Needed: the cross-piece at the end of a small robot's forearm. It joins the two forearm plates and holds the servo that rolls the hand.

Datum: the middle of the part; x across, y up, the hand in front.
- Forearm plates: inner faces at x = ±20, 3 mm thick. Each has a 3.2 mm hole at y = 0 and slots of 3.2 x 4.4 mm at y = ±7.2.
- Servo: case 22.8 x 12.2 mm, standing upright, its ears against the front face. The ears have 2.2 mm holes 28 mm apart. The shaft is 5.3 mm below the case's middle, at (0, −5.3).
- Roll torque: 0.21 N m at stall. Weight of hand and load: 0.03 N m, bending downward.
- The servo must be replaceable with a screwdriver and small spanner.
- 2,000 a year.

The servo drops into a window of 23.2 x 12.6 mm in a flat plate, so 3 mm acrylic, laser-cut, suits the part and weighs little at the arm's end.

The plate is 40 mm wide to fill the gap between the forearm plates. Two tabs a side, 4.2 mm wide, carry the load: the roll torque puts 0.21/0.043 = 5 N on each side, and the downward bending about 2 N on the upper and lower pairs.

Tabs alone would slide out, so a T-shaped slot in each side takes an M3 screw and nut that draw the forearm plate tight. The slots are 7.6 mm deep and leave 6.1 mm to the window.

The servo's ear holes set the height. At 33 mm there is 1.4 mm of acrylic beyond each hole, and 1.3 mm between hole and window. These are the plate's thinnest places, and the screws there must be tightened gently.

The part in CadQuery (millimetres):

```python
"""Wrist plate. Origin in the middle of its rear face, the hand toward +z."""

import cadquery as cq

T = 3
LEAD_IN = 0.5  # chamfer on a tab's corners
M3_HOLE, M2_HOLE = 3.2, 2.2
NUT_SLOT = (5.7, 2.6)  # takes an ISO 4032 M3 nut
SLOT_DEPTH, NUT_AT = 7.6, 2.4  # from the plate's edge
CORNER = 2
EAR_PITCH = 28
WINDOW = (23.2, 12.6)
SIDE_X = 20  # inner faces of the forearm plates
WRIST_H, WRIST_TAB, WRIST_TAB_Y = 33, 4.2, 7.2

# a bar across the plate, whose ends are a pair of tabs
tabs = (
    cq.Workplane("XY")
    .rect(2 * (SIDE_X + T), WRIST_TAB)
    .extrude(T)
    .edges("|Z")
    .chamfer(LEAD_IN)
)

plate = (
    cq.Workplane("XY")
    .rect(2 * SIDE_X, WRIST_H)
    .extrude(T)
    .edges("|Z")
    .fillet(CORNER)
    .union(tabs.translate((0, WRIST_TAB_Y, 0)))
    .union(tabs.translate((0, -WRIST_TAB_Y, 0)))
)

# Each slot takes an M3 screw from the side edge into its nut.
screw_x = SIDE_X - SLOT_DEPTH / 2
nut_x = SIDE_X - NUT_AT - NUT_SLOT[1] / 2
plate = (
    plate.pushPoints([(-screw_x, 0), (screw_x, 0)])
    .rect(SLOT_DEPTH, M3_HOLE)
    .cutBlind(T)
    .pushPoints([(-nut_x, 0), (nut_x, 0)])
    .rect(NUT_SLOT[1], NUT_SLOT[0])
    .cutBlind(T)
)

# Window and ear holes of an MG90S or SG90
plate = (
    plate.pushPoints([(0, 0)])
    .rect(WINDOW[1], WINDOW[0])
    .cutBlind(T)
    .pushPoints([(0, -EAR_PITCH / 2), (0, EAR_PITCH / 2)])
    .circle(M2_HOLE / 2)
    .cutBlind(T)
)

result = plate
```
